Design the front of a small tilting head that aims a drone's camera lens by hand, from level to 60 degrees down. We build 100,000 a year. Measure from the tilt axis, forward positive.

The lens module has a holder 8.5 mm square, from 11.5 to 15.8 mm forward, then a 7 mm barrel to 18.5 mm, with its glass bulging to 18.8 mm. It goes in from behind, and must not turn, or the horizon tilts. A half-round back cover, radius 8.5 mm, closes the head in the plane of the axis and brings the rear halves of the pivots.

The case has inner faces 9 mm to each side, on cheeks 1.2 mm thick, with 4.2 mm pivot holes right through them and free room behind. A 1 mm rubber ring sits on each pivot and should be squeezed by about a fifth. Flat stops in the case lie 8.5 mm from the axis, one above for level, one below for 60 degrees.

The lens should survive a nose-first bump.

Since the module enters from behind, the head is a hollow cup, moulded forward in ABS with 1.1 mm walls.

It is 16.4 mm wide, which leaves 0.8 mm on each side for the 1 mm rings. Its top and bottom are flat, 8.5 mm from the axis, and meet the case's stops. The pivots are 4 mm across and end 11 mm out. Only their front halves are here, so they lift out of the mould.

Ahead of the body comes a shorter block, then a round bezel 15.3 mm across that ends 19 mm forward. The barrel sits in a 7.1 mm bore, and its glass stays 0.2 mm behind the bezel's face, so the bezel meets a flat wall first.

Two ribs, notched to 8.56 mm, stop the square holder from turning and keep the horizon level. They clear it by 0.03 mm on each side and don't grip it, so the module must be glued in, or it can slide back. The notch is bevelled at its mouth to guide the module in.

The model, in build123d:

```python
"""Lens head. The origin is on the tilt axis, which runs along x; forward is -y, and up is +z."""

import math
from build123d import *

COVER_WALL = 1.1  # ABS: camera
LEAD_IN = 0.3
HEAD_HALF, HEAD_R, HEAD_CORNER = 8.2, 8.5, 3
HEAD_STEP, HEAD_FACE, BEZEL_FACE = 9.3, 13.3, 19
BEZEL_D, LENS_D = 15.6, 7
TRUNNION_D, TRUNNION_END = 4, 11
HOLDER = 8.5  # square back of the camera module


def slope(angle):
    return math.tan(math.radians(angle))


def outline(half_x, half_y, r):
    face = Face(Wire.make_polygon([(half_x, half_y), (-half_x, half_y), (-half_x, -half_y), (half_x, -half_y)]))
    return face.fillet_2d(r, face.vertices()) if r else face


class Post(BasePartObject):
    """A boss, pin or cored hole of diameter d at z0; it widens by the draft toward z1."""

    def __init__(self, d, z0, z1, draft=0, mode=Mode.ADD):
        plane, grown = Plane((0, 0, z0), (1, 0, 0), (0, 0, z1 - z0)), abs(z1 - z0) * slope(draft)
        solid = Solid.make_cone(d / 2, d / 2 + grown, abs(z1 - z0), plane) if draft else Solid.make_cylinder(d / 2, abs(z1 - z0), plane)
        super().__init__(solid, mode=mode)


class Pad(BasePartObject):
    """A rib, pad or pocket with that outline at z0 and corners of radius r; it widens by the draft toward z1."""

    def __init__(self, x0, x1, y0, y1, z0, z1, draft=0, r=0, mode=Mode.ADD):
        base, tip, grown = (z1, z0, abs(z1 - z0) * slope(draft)) if draft > 0 else (z0, z1, 0)
        face, way = outline(abs(x1 - x0) / 2 + grown, abs(y1 - y0) / 2 + grown, r and r + grown), (0, 0, abs(z1 - z0))
        solid = Solid.extrude_taper(face, way, abs(draft)) if draft else Solid.extrude(face, way)
        super().__init__(solid.transform_shape(Plane(((x0 + x1) / 2, (y0 + y1) / 2, base), (1, 0, 0), (0, 0, tip - base)).reverse_transform), mode=mode)


FORWARD = Location((0, 0, 0), (90, 0, 0))  # turns z toward the nose


def along_x(y, z):
    """Turns a Post, so that its z0 and z1 are measured along x."""
    return Location((0, y, z), (0, 90, 0))


def half_trunnions(side):
    with BuildPart() as trunnions:
        with Locations(along_x(0, 0)):
            Post(TRUNNION_D, -TRUNNION_END, TRUNNION_END)
        split(bisect_by=Plane.XZ, keep=Keep.TOP if side < 0 else Keep.BOTTOM)
    return trunnions.part


block, wall = HEAD_HALF - 0.3, COVER_WALL
with BuildPart() as head:
    with Locations(FORWARD):
        Pad(-HEAD_HALF, HEAD_HALF, -HEAD_R, HEAD_R, 0, HEAD_STEP, -0.5, r=HEAD_CORNER)
        Pad(-block, block, -block, block, HEAD_STEP, HEAD_FACE, -0.6, r=HEAD_CORNER + 0.4)
        Post(BEZEL_D - 0.3, HEAD_FACE, BEZEL_FACE, -0.6)
    fillet(head.faces().sort_by(Axis.Y)[0].edges(), 0.3)
    add(half_trunnions(-1))
    with Locations(FORWARD):
        Post(BEZEL_D - 2.2, BEZEL_FACE, BEZEL_FACE - 0.4, -20, mode=Mode.SUBTRACT)
        Pad(wall - HEAD_HALF, HEAD_HALF - wall, wall - HEAD_R, HEAD_R - wall, 0, HEAD_STEP - wall, -0.5, r=HEAD_CORNER - wall, mode=Mode.SUBTRACT)
        Pad(wall - block, block - wall, wall - block, block - wall, HEAD_STEP - wall, HEAD_FACE - wall, -0.6, r=HEAD_CORNER + 0.4 - wall, mode=Mode.SUBTRACT)
        Post(BEZEL_D - 0.3 - 2 * wall, HEAD_FACE - wall, BEZEL_FACE - 0.4 - wall, -0.6, mode=Mode.SUBTRACT)
        Post(LENS_D + 2 * wall, BEZEL_FACE - 3.2, BEZEL_FACE - 0.4 - wall)  # seat of the M7 lens barrel
        half, seat, mouth = HOLDER / 2 + 0.03, BEZEL_FACE - 3.2, HEAD_FACE - 0.3
        with GridLocations(0, HOLDER - 2.2, 1, 2):  # two ribs, notched for the square holder, keep the horizon level
            Pad(-6.3, 6.3, -wall / 2, wall / 2, mouth, BEZEL_FACE - 0.4 - wall, 0.6)
        Pad(-half, half, -half, half, seat, mouth, mode=Mode.SUBTRACT)
        Pad(-half, half, -half, half, mouth + 2 * LEAD_IN, mouth, 30, mode=Mode.SUBTRACT)
        Post(LENS_D + 0.1, BEZEL_FACE - 3.2, BEZEL_FACE, mode=Mode.SUBTRACT)

result = head.part
```
